Needed 100,000 times a year, this is the upper half of the case round a drone's slide-in battery, closed for good once the cell is inside. Heights are from the pack's underside and lengths from its front. The lower half ends at 8.2 mm, is 28.8 mm wide and 88.5 mm long, and has a 0.6 mm lip. The cell's underside is at 3 mm, its top at 15 mm and its rear end at 74 mm. Just behind it the lower half has a stop at each side, which begins 9.6 mm from the centreline. Ahead of it a charge board, 25 mm wide, 13.6 mm high and 1 mm thick, stands upright with its front face at 6.2 mm and its middle at 8.2 mm height; both halves hold it, and open at the front for its 8 x 6 mm power socket, 4.5 mm to one side of the centreline, and its USB-C socket, 6.5 mm to the other. In the lower half's floor a springy release tongue, 16 mm wide with its root at 62.5 mm and its top at 1.6 mm, rises when pinched and must not be overbent or reach the cell. The bay's upper corners are filled by 45° gussets, which start 12.7 mm from the centreline at 16.5 mm height; a pack put in upside down must jam against them. Fingers pull the pack out by its tail.

The gussets shape this half. Its two upper edges are chamfered by 2 mm to pass them, while the square lower edges of an inverted pack would hit them. The top is at 16.5 mm, so the 1 mm wall leaves 0.5 mm over the cell.

At the tail the top slopes down to a ledge with three ribs for the finger. Under the ledge a wall reaches down to 4.5 mm. The tongue meets it after 2.9 mm of travel, which keeps the tongue from being overbent. A second wall, just behind the cell, shields the cell's end from a nail pushed in through the 2.9 mm gap over the tongue. It comes down to 3 mm, level with the cell's underside; if it ended at 4.5 mm like the first, the cell's lowest 1.5 mm would stay bare. It is 18.8 mm wide, which with its draft leaves about 0.4 mm to each of the lower half's stops; at the tongue's own 16 mm, a strip about 1.7 mm wide would stay bare at each side. Down to 7.7 mm, just below the seam, it is 25 mm wide: there it runs into this half's own stops, and covers most of the 1.4 mm slot between them and the lower half's. Under this wall the pinched tongue rises only about 1 mm, to 2.6 mm, and stays clear.

It is moulded in ABS, with a recess round its rim that drops over the lower half's lip and sets the two halves for ultrasonic welding. A weld needs no screws or bosses, which would take room from the cell, and it discourages opening.

The model, in build123d:

```python
"""Battery lid. The pack's underside is at z = 19.5 and its front at y = 7.5; the tray is the lower half, and the latch its tongue."""

import functools
import math
from build123d import *

DRAFT, PIN_DRAFT = 1, 0.6
SIDES = (1, -1)
SILL_Z = 19.5
PACK_HALF, PACK_LOW, PACK_SEAM, PACK_TOP, PACK_FRONT, PACK_END, PACK_WALL = 14.4, SILL_Z, 27.7, 36, 7.5, 96, 1
PACK_PLAN = [(0, PACK_FRONT), (PACK_HALF, PACK_FRONT, 2), (PACK_HALF, PACK_END, 2), (0, PACK_END)]
PACK_LEAD, PACK_KEY = 1.2, 2  # chamfers: on its nose, and along its top, which lets it into the bay one way up only
PACK_SLOPE = [(82.6, PACK_TOP), (89, 29.6)]
GRIP_RIBS, GRIP_H = (89.6, 91.6, 93.6), 0.5
LATCH_W = 16
LATCH_T = 1.6
LATCH_TRAVEL = 2.9
CELL_SIZE = (26, 65, 12)
CELL_Y = 49
CELL_TAPE = (20, 44, 2)  # the cell lies on it
CHARGE_BOARD, CHARGE_Y = (25, 13.6, 1), 6.2  # from the front of the case
PLUG_X = -4.5
PLUG_W = 8
PLUG_H = 6
USB_X = 6.5
ALONG_Y = Plane(origin=(0, 0, 0), x_dir=(1, 0, 0), z_dir=(0, -1, 0))  # sketches in x and z; heights run toward the nose


def lean(height, draft=DRAFT):
    return abs(height) * math.tan(math.radians(draft))


def whole(half):
    """A plan from its left half."""
    side = [p for p in half if p[0]]
    ends = [[p] if p[1] != q[1] else [] for p, q in ((half[0], half[1]), (half[-1], half[-2]))]
    return ends[0] + side + ends[1] + [(-p[0], *p[1:]) for p in reversed(side)]


def oblong(x0, x1, y0, y1, r=0):
    (x0, x1), (y0, y1) = sorted((x0, x1)), sorted((y0, y1))
    return [(x0, y0, r), (x1, y0, r), (x1, y1, r), (x0, y1, r)]


def around(x, y, width, length, r=0):
    return oblong(x - width / 2, x + width / 2, y - length / 2, y + length / 2, r)


def handed(points, side):
    return [(side * p[0], *p[1:]) for p in points]


def outline(points, z=0, inset=0, on=Plane.XY):
    """A sketch through corners (x, y, radius), z above a plane, with every edge moved in by inset."""
    if sum(p[0] * q[1] - q[0] * p[1] for p, q in zip(points, points[1:] + points[:1])) < 0:
        points = points[::-1]
    corners, runs = [Vector(p[0], p[1], z) for p in points], []
    for k, corner in enumerate(corners):
        before, after = (corner - corners[k - 1]).normalized(), (corners[(k + 1) % len(corners)] - corner).normalized()
        turn = math.atan2(before.cross(after).Z, before.dot(after))
        inward = Vector(-before.Y - after.Y, before.X + after.X).normalized()
        corner += inward * (inset / math.cos(turn / 2))
        if len(points[k]) > 2 and points[k][2]:
            r = max(points[k][2] - math.copysign(1, turn) * inset, 0.3)
            reach = r * math.tan(abs(turn) / 2)
            runs.append([corner - before * reach, corner + inward * math.copysign(r / math.cos(turn / 2) - r, turn), corner + after * reach])
        else:
            runs.append([corner])
    edges = []
    for run, following in zip(runs, runs[1:] + runs[:1]):
        edges += [Edge.make_three_point_arc(*run)] if len(run) > 1 else []
        edges.append(Edge.make_line(run[-1], following[0]))
    return on * Face(Wire(edges))


def block(points, z0, z1, inset=0, draft=DRAFT, on=Plane.XY, mode=Mode.ADD):
    """A drafted prism: the outline stands at z0 and narrows toward z1."""
    return loft([outline(points, z0, inset, on), outline(points, z1, inset + lean(z1 - z0, draft), on)], ruled=True, mode=mode)


PACK_OPENINGS = [around(PLUG_X, PACK_SEAM, PLUG_W + 0.2, PLUG_H + 0.1), around(USB_X, PACK_SEAM, 9.2, 3.4, 1.6)]  # power socket; USB-C socket, 9 x 3.3


def key_corner(side, inset=0):
    """The end view of what is cut off an upper edge of the battery's case."""
    x, z = PACK_HALF - lean(PACK_TOP - PACK_SEAM) - PACK_KEY - inset * math.sqrt(2), PACK_TOP
    return handed([(x - 1, z + 1), (x + 4, z - 4), (x + 4, z + 1)], side)


@functools.cache
def pack_skin(z, inset=0):
    """The half of the case between its seam and the height z."""
    front, lead, tail = PACK_FRONT - 1, PACK_LEAD + 1, PACK_END + 2
    side_view = [(front, PACK_LOW + lead), (front + lead, PACK_LOW), (tail, PACK_LOW), (tail, PACK_SLOPE[1][1]), *PACK_SLOPE[::-1], (front + lead, PACK_TOP),
        (front, PACK_TOP - lead)]
    with BuildPart() as skin:
        block(whole(PACK_PLAN), PACK_SEAM, z + math.copysign(1, z - PACK_SEAM), inset)
        extrude(outline(side_view, -20, inset, Plane.YZ), 40, dir=(1, 0, 0), mode=Mode.INTERSECT)
        for side in SIDES:
            extrude(outline(key_corner(side, inset), on=ALONG_Y), PACK_END + 1, dir=(0, 1, 0), mode=Mode.SUBTRACT)
    return skin.part


def pack_half(z):
    board, cell = PACK_FRONT + CHARGE_Y, CELL_SIZE[1] / 2 + 0.3
    with BuildPart() as ribs:  # a slot for the charge board, which takes the plugs' forces, and a stop at each end of the cell
        behind = (board + CHARGE_BOARD[2] + 0.03, CELL_Y - cell)
        block(oblong(-PACK_HALF, PACK_HALF, *behind), z, PACK_SEAM + math.copysign(2, z - PACK_SEAM), draft=PIN_DRAFT)
        for side in SIDES:
            for x, (y0, y1) in ((11.3, (board - 1.23, board - 0.03)), (11.3, behind), (LATCH_W / 2 + 1.6, (CELL_Y + cell, CELL_Y + cell + 1.2))):
                block(oblong(side * x, side * PACK_HALF, y0, y1), z, PACK_SEAM + math.copysign(0.7, z - PACK_SEAM), draft=PIN_DRAFT)
        add(pack_skin(z, PACK_WALL - 0.2), mode=Mode.INTERSECT)
    with BuildPart() as half:
        add(pack_skin(z))
        lower = z < PACK_SEAM  # the tray's lip sets the lid for welding
        block(whole(PACK_PLAN), PACK_SEAM, PACK_SEAM + 0.6, 0.5 if lower else 0.46, mode=Mode.ADD if lower else Mode.SUBTRACT)
        block(whole(PACK_PLAN), PACK_SEAM, PACK_SEAM + 0.6, PACK_WALL, 0, mode=Mode.SUBTRACT)
        add(pack_skin(z, PACK_WALL), mode=Mode.SUBTRACT)
        add(ribs.part)
        for opening in PACK_OPENINGS:
            block(opening, -PACK_FRONT + 1, -PACK_FRONT - 2, draft=0, on=ALONG_Y, mode=Mode.SUBTRACT)
    return half.part


stop, ledge = PACK_LOW + LATCH_T + LATCH_TRAVEL, PACK_SLOPE[1][1]
cell_end, cell_low = CELL_Y + CELL_SIZE[1] / 2 + 0.3, PACK_LOW + PACK_WALL + CELL_TAPE[2]
with BuildPart() as lid:
    add(pack_half(PACK_TOP))
    block(oblong(-LATCH_W / 2 - 0.9, LATCH_W / 2 + 0.9, PACK_END - 1.2, PACK_END - 0.05), ledge - 0.5, stop, draft=PIN_DRAFT)  # the latch's stop
    block(oblong(-LATCH_W / 2 - 1.4, LATCH_W / 2 + 1.4, cell_end, cell_end + 1.2), PACK_TOP - 0.7, cell_low, draft=PIN_DRAFT)  # shields the cell's end, between the tray's stops
    block(oblong(-12.5, 12.5, cell_end + 0.1, cell_end + 1.1), PACK_TOP - 0.7, PACK_SEAM - 0.5, draft=PIN_DRAFT)  # joins it to the lid's stops, and covers the slot over the tray's
    for y in GRIP_RIBS:
        block(around(0, y + 1, LATCH_W + 4, 1.1), ledge, ledge + GRIP_H, draft=15)

result = lid.part
```
